The carbon arms of a cargo drone pull out for transport. This part is the arm's inner end, and only it may touch the socket. Datum: its inner end face.

- Arm tube: 80 outside, 76 inside.
- Socket: bore 80, ending 129.5 from the datum. It pinches the arm tight in use.
- A 6 mm peg stands in the socket's bottom, 117.5 from the datum, its tip 37.7 from the axis. It must let the arm in one way up only.
- A 12 mm locking pin drops in from above at 14.5.
- An electrical plug sits in the inner end: rim 71.8 across and 7 long, with a 3 mm pin in its side against turning. Cables pass on into the tube.
- Full thrust bends the arm with 890 N m at the socket's mouth.
- The arm is fitted and removed often, in salt air.
- 240 a year.

Carbon wears and crushes in a clamp, so the metal has to fill the whole socket. The head is turned to 79.92 and runs for 134.5 mm, 5 mm past the socket's mouth, before the tube begins. Behind it a 120 mm spigot of 75.6 leaves 0.2 all round for glue.

The weakest place is where the spigot starts, 75.6 outside and 70 inside: 890,000 / 11,240 = 79 MPa. 7075 bears that easily, and the 70 mm bore leaves the cables their room.

The keyway is 6.2 wide and 2.5 deep. At the mouth it flares to 12, so the peg finds it without careful aiming. The locking pin gets a 12.1 hole, and the plug a 72 mm seat with a reamed hole for its pin. A 1.5 chamfer leads the arm in.

It is turned from tube, then milled and reamed. Hard anodising suits a surface that slides at every rigging.

The part in CadQuery (millimetres):

```python
"""Root liner. Its inner end face lies on z = 0, z runs along the arm, and +y is up."""

import cadquery as cq

LEAD_IN = 0.5
GLUE = 0.2
DOWEL_PRESS = 0.02
SOCKET_L = 130
SOCKET_BORE = 80
SOCKET_LIP = (90, 4)
ROOT_PLAY = 0.08
KEY_D = 6
KEYWAY_W = 6.2
KEYWAY_DEEP = 2.5
KEYWAY_FLARE = (12, 10)
OUTER_T = 16
LOCK_AT = 15
LOCK_EYE = 12.1
PLUG_RIM = (72, 7)
CODE_DOWEL = (3, 8)
TUBE_D = 80
TUBE_BORE = 76
LINER_D, LINER_BORE = TUBE_BORE - 2 * GLUE, 70
ROOT_HEAD = 134.5
ROOT_BOND = 120
ROOT_D, ROOT_LEAD_IN = SOCKET_BORE - ROOT_PLAY, 1.5
ROOT_GAP = 0.5  # a locked arm stands this far off the socket's inner end, so that the pin always finds its eye

OUTER_AT = SOCKET_L - SOCKET_LIP[1] - OUTER_T
KEY_AT = OUTER_AT + OUTER_T / 2


def turned(outline):
    """A piece turned about z from its (radius, z) outline."""
    return cq.Workplane("XZ").polyline(outline).close().revolve(360, (0, 0, 0), (0, 1, 0))


def liner_outline(head, bond, head_d):
    bore, seat, out = LINER_BORE / 2, LINER_D / 2, head_d / 2
    return [(bore + 1, 0), (out - 1, 0), (out, 1), (out, head), (seat, head), (seat, head + bond - 1), (seat - 1, head + bond),
            (bore + LEAD_IN, head + bond), (bore, head + bond - LEAD_IN), (bore, 1)]


def root_outline():
    """As liner_outline, with a longer lead-in and the seat of the plug."""
    _, _, _, *bonded, _ = liner_outline(ROOT_HEAD, ROOT_BOND, ROOT_D)
    seat, deep = PLUG_RIM[0] / 2, PLUG_RIM[1]
    return [(seat + LEAD_IN, 0), (ROOT_D / 2 - ROOT_LEAD_IN, 0), (ROOT_D / 2, ROOT_LEAD_IN), *bonded, (LINER_BORE / 2, deep), (seat, deep), (seat, LEAD_IN)]


def keyway_outline():
    """On the keyway's floor, under the root; it flares toward the mouth and runs out past it."""
    (mouth, flare), half, end = KEYWAY_FLARE, KEYWAY_W / 2, KEY_AT + 1
    spread = mouth / 2 + (mouth / 2 - half) * KEY_D / flare
    return (
        cq.Workplane("XZ", origin=(0, -(ROOT_D / 2 - KEYWAY_DEEP), 0))
        .moveTo(spread, -KEY_D)
        .lineTo(half, flare)
        .lineTo(half, end)
        .threePointArc((0, end + half), (-half, end))
        .lineTo(-half, flare)
        .lineTo(-spread, -KEY_D)
        .close()
    )


CODE_DOWEL_AT = (ROOT_D / 2, 0, PLUG_RIM[1] / 2 + LEAD_IN)

keyway = keyway_outline().extrude(2 * KEYWAY_DEEP)
lock_eye = cq.Workplane("XZ", origin=(0, 0, LOCK_AT - ROOT_GAP)).circle(LOCK_EYE / 2).extrude(-TUBE_D)
code_dowel = cq.Workplane("YZ", origin=CODE_DOWEL_AT).circle((CODE_DOWEL[0] - DOWEL_PRESS) / 2).extrude(-CODE_DOWEL[1])

liner = turned(root_outline()).cut(keyway).cut(lock_eye).cut(code_dowel)

result = liner
```
